- Tail of a racing quadcopter's body. It closes the rear, spreads light from LEDs on a board inside, and holds the video antenna's socket.
- Datum: craft centre on the lower plate's upper face; +y to the tail, z up, mm.
- Lower plate: 2.2 holes, 2 deep, at (±12, 56.6).
- Upper plate: z 17 to 19, with a notch 20.6 wide, open to the rear from y 44.7.
- Antenna socket: 1/4-36 bulkhead thread, 6.35 diameter, with an 8 mm hexagon behind the panel. Its seat is at (0, 65.1, 8.2), and its axis leans back 28°. The antenna reaches 60 from the seat and gets knocked in crashes.
- Two 1 mm aerial wires leave at the sides near y 54.5, z 7.
- Outdoors. 5,000 a year, with no screws if possible.

Light has to pass and crashes have to be survived, which points to smoked clear polycarbonate, moulded with 1.3 mm walls. Two pegs locate the piece on the lower plate. The upper plate closes over its shoulders, so no screws are needed.

The crown rises through the notch to 1.6 mm above the upper plate, where its light shows from above and behind. Seven ribs, 1.2 mm wide and 2.5 apart, scatter it.

The antenna shelf is 1.6 mm thick and square to the 28° axis, with a 6.5 mm hole. The walls under it stand about 8.4 mm apart and key the socket's 8 mm hexagon, so the nut can be tightened from outside with one spanner. This must be a box spanner, its mouth turned down to 10.5 mm across outside: the tail wall stands 5.3 mm from the axis, too near for an open-ended one to swing. The radius in the corner there holds the spanner just under 0.1 mm off the shelf, which the 2 mm thick nut can spare.

The mould parts at the foot. The aerial exits are slots open at the foot, and the mould's two halves each form half of the slanted hole, so neither needs a slide.

Polycarbonate cracks from sharp corners when it is knocked, so the antenna shelf's inside corners have radii: 0.5 mm where the shelf and its walls meet the tail wall, and 0.2 mm under the shelf, where the hexagon leaves no room for more. The shelf's upper edges are rounded by 0.2 mm too, so that the larger radius runs over them from wall to wall without a break.

The part in FreeCAD (millimetres):

```python
"""Diffuser, built from the lower plate's upper face. ANTENNA_AT and the Z_ heights count from the ground, 3.4 lower."""

import math
import FreeCAD as App
import Part
from FreeCAD import Vector

SHEET = 2
BUTTON_HEAD = 1.4  # the body stands on the heads of its lower screws
POST_H = 15
Z_DECK = BUTTON_HEAD + SHEET
Z_ARM = Z_DECK + POST_H
Z_TOP = Z_ARM + SHEET
BODY_H = Z_TOP - Z_DECK
DRAFT = 1
CROWN_HALF = 10
CROWN_FRONT = 45
CROWN_REAR = 60.6
TAB_H = 1.8
PEGS, PEG_D = [(-12, 56.6), (12, 56.6)], 2
SHELL_WALL = 1.3
TAIL_FRONT, TAIL_OUTLINE = 51.6, [(22.2, 45, 0), (22.2, 52.5, 5), (14.5, CROWN_REAR, 9)]
CROWN_H, CROWN_EDGE, RIBS, RIB_PITCH, RIB_W, RIB_H = 3.6, 2, 7, 2.5, 1.2, 0.5
SHELF_HALF, SHELF_REAR, SHELF_T, SMA_HOLE = 5.6, 70.6, 1.6, 6.5  # SMA bulkhead hole; the walls under it key the jack's hexagon
SHELF_ROOT, SHELF_EDGE = 0.5, 0.2  # radii against cracks: where shelf and walls meet the tail wall, and along the shelf's edges, above and below
EXIT_Y, EXIT_W, EXIT_H = 54.5, 2.4, 8.5  # receiver antenna exits
ANTENNA_AT, ANTENNA_LEAN = (0, 65.1, 11.6), 28

ANTENNA = App.Placement(Vector(*ANTENNA_AT), App.Rotation(Vector(1, 0, 0), -ANTENNA_LEAN))


def outline(corners, inset=0, z=0):
    """A wire with straight sides and round corners (x, y, radius), its sides moved inwards by inset."""
    bends = []
    for before, (x, y, r), after in zip(corners[-1:] + corners[:-1], corners, corners[1:] + corners[:1]):
        here = Vector(x, y, z)
        a = (Vector(before[0], before[1], z) - here).normalize()
        b = (Vector(after[0], after[1], z) - here).normalize()
        half = a.getAngle(b) / 2
        inwards = (a + b).normalize()
        here = here + inwards * (inset / math.sin(half))
        r = r - inset if r else 0
        bends.append((here + a * (r / math.tan(half)), here + inwards * (r / math.sin(half) - r), here + b * (r / math.tan(half)), r))
    edges = []
    for (start, middle, end, r), following in zip(bends, bends[1:] + bends[:1]):
        if r:
            edges.append(Part.Arc(start, middle, end).toShape())
        edges.append(Part.LineSegment(end, following[0]).toShape())
    return Part.Wire(edges)


def drafted(corners, height, draft=DRAFT):
    """A solid on the outline, its walls leaning inwards by draft degrees."""
    inset = height * math.tan(math.radians(draft))
    return Part.makeLoft([outline(corners), outline(corners, inset, height)], True, True)


def both_sides(half):
    return half + [(-x, y, r) for x, y, r in reversed(half)]


def top_face(shape):
    return max(shape.Faces, key=lambda f: f.CenterOfMass.z)


SHELF = App.Placement(Vector(0, 0, -Z_DECK), App.Rotation()) * ANTENNA


def diffuser_body(wall=0.0):
    """Tail wall, crown and antenna shelf as one solid, or with wall the room under them."""
    shelf = drafted(both_sides([(SHELF_HALF - wall, CROWN_REAR - 4, 0), (SHELF_HALF - wall, SHELF_REAR - wall, 3 - wall)]), BODY_H)
    above = Part.makeBox(60, 60, 40, Vector(-30, -30, -SHELF_T if wall else 0))
    shelf = shelf.cut(above.transformed(SHELF.toMatrix()))
    edges = sorted(top_face(shelf).Edges, key=lambda e: e.CenterOfMass.y)[1:]  # the front edge is lost in the tail
    shelf = shelf.makeFillet(SHELF_EDGE, edges)

    crown = drafted(both_sides([(CROWN_HALF + 0.3 - wall, CROWN_FRONT - 0.3 + wall, 2.6 - wall), (CROWN_HALF + 0.3 - wall, CROWN_REAR - 0.2 - wall, 2.6 - wall)]), BODY_H + CROWN_H - wall)
    crown = crown.makeFillet(CROWN_EDGE - wall, top_face(crown).Edges)

    tail = drafted(both_sides([(x - wall, y - wall * (0.4 if k < 2 else 1), max(r - wall, 0)) for k, (x, y, r) in enumerate(TAIL_OUTLINE)]), BODY_H - wall)
    front = App.Placement(Vector(0, TAIL_FRONT - 2 * wall, 0), App.Rotation(Vector(1, 0, 0), -DRAFT))
    tail = tail.cut(Part.makeBox(60, 20, 40, Vector(-30, -20, -10)).transformed(front.toMatrix()))
    body = tail.fuse([crown, shelf]).removeSplitter()
    if not wall:  # round the shelf's root, up one wall, across the top and down the other
        root = []
        for e in body.Edges:
            c = e.CenterOfMass
            if 1 < c.z < BODY_H - 1 and abs(c.x) < SHELF_HALF and abs(c.y - CROWN_REAR) < 0.3:
                root.append(e)
        body = body.makeFillet(SHELF_ROOT, root)
    return body


def diffuser_room():
    room = diffuser_body(SHELL_WALL)
    posts = []
    for x, y in PEGS:
        posts.append(Part.makeCone(1.7, 1.9, BODY_H, Vector(x, y, 0)))
        posts.append(drafted([(x - 0.55, y, 0), (x + 0.55, y, 0), (x + 0.55, y + 4, 0), (x - 0.55, y + 4, 0)], BODY_H, -0.6))
    room = room.cut(posts)
    # the crown reaches forward over the electronics
    width = 2 * CROWN_HALF + 1
    openings = [Part.makeBox(width, TAIL_FRONT + 0.5 - (CROWN_FRONT - 1), BODY_H - SHELL_WALL, Vector(-width / 2, CROWN_FRONT - 1, 0))]
    low = EXIT_W / 2
    high = low - EXIT_H / math.tan(math.radians(88))
    for side in (-1, 1):
        x = side * 15
        points = [
            Vector(x, EXIT_Y - low, 0),
            Vector(x, EXIT_Y + low, 0),
            Vector(x, EXIT_Y + high, EXIT_H),
            Vector(x, EXIT_Y - high, EXIT_H),
        ]
        openings.append(Part.Face(Part.makePolygon(points + points[:1])).extrude(Vector(side * 8, 0, 0)))
    return room.fuse(openings).removeSplitter()


def diffuser_ribs():
    """Light-scattering ribs along the crown."""
    top = BODY_H + CROWN_H
    side_view = [(CROWN_FRONT + 0.2, top - 1.4, 0), (CROWN_REAR - 1.6, top - 1, 0), (CROWN_REAR - 1.6, top + RIB_H, 1), (CROWN_FRONT + 0.25, top + RIB_H, 1.6)]
    rib = Part.Face(outline(side_view)).extrude(Vector(0, 0, RIB_W))
    upright = App.Rotation(Vector(1, 1, 1), 120)  # x along y, y along z
    ribs = []
    for k in range(RIBS):
        place = App.Placement(Vector((k - (RIBS - 1) / 2) * RIB_PITCH - RIB_W / 2, 0, 0), upright)
        ribs.append(rib.transformed(place.toMatrix()))
    return ribs


def diffuser_pegs():
    return [Part.makeCone(PEG_D / 2 - 0.05, PEG_D / 2, TAB_H, Vector(x, y, -TAB_H)) for x, y in PEGS]


diffuser = diffuser_body().fuse(diffuser_ribs()).removeSplitter()
diffuser = diffuser.cut(diffuser_room())
diffuser = diffuser.fuse(diffuser_pegs())
sma_hole = Part.makeCylinder(SMA_HOLE / 2, SHELF_T + 0.2, Vector(0, 0, -SHELF_T - 0.2))
diffuser = diffuser.cut(sma_hole.transformed(SHELF.toMatrix()))

result = diffuser.removeSplitter()
Part.show(result)
```
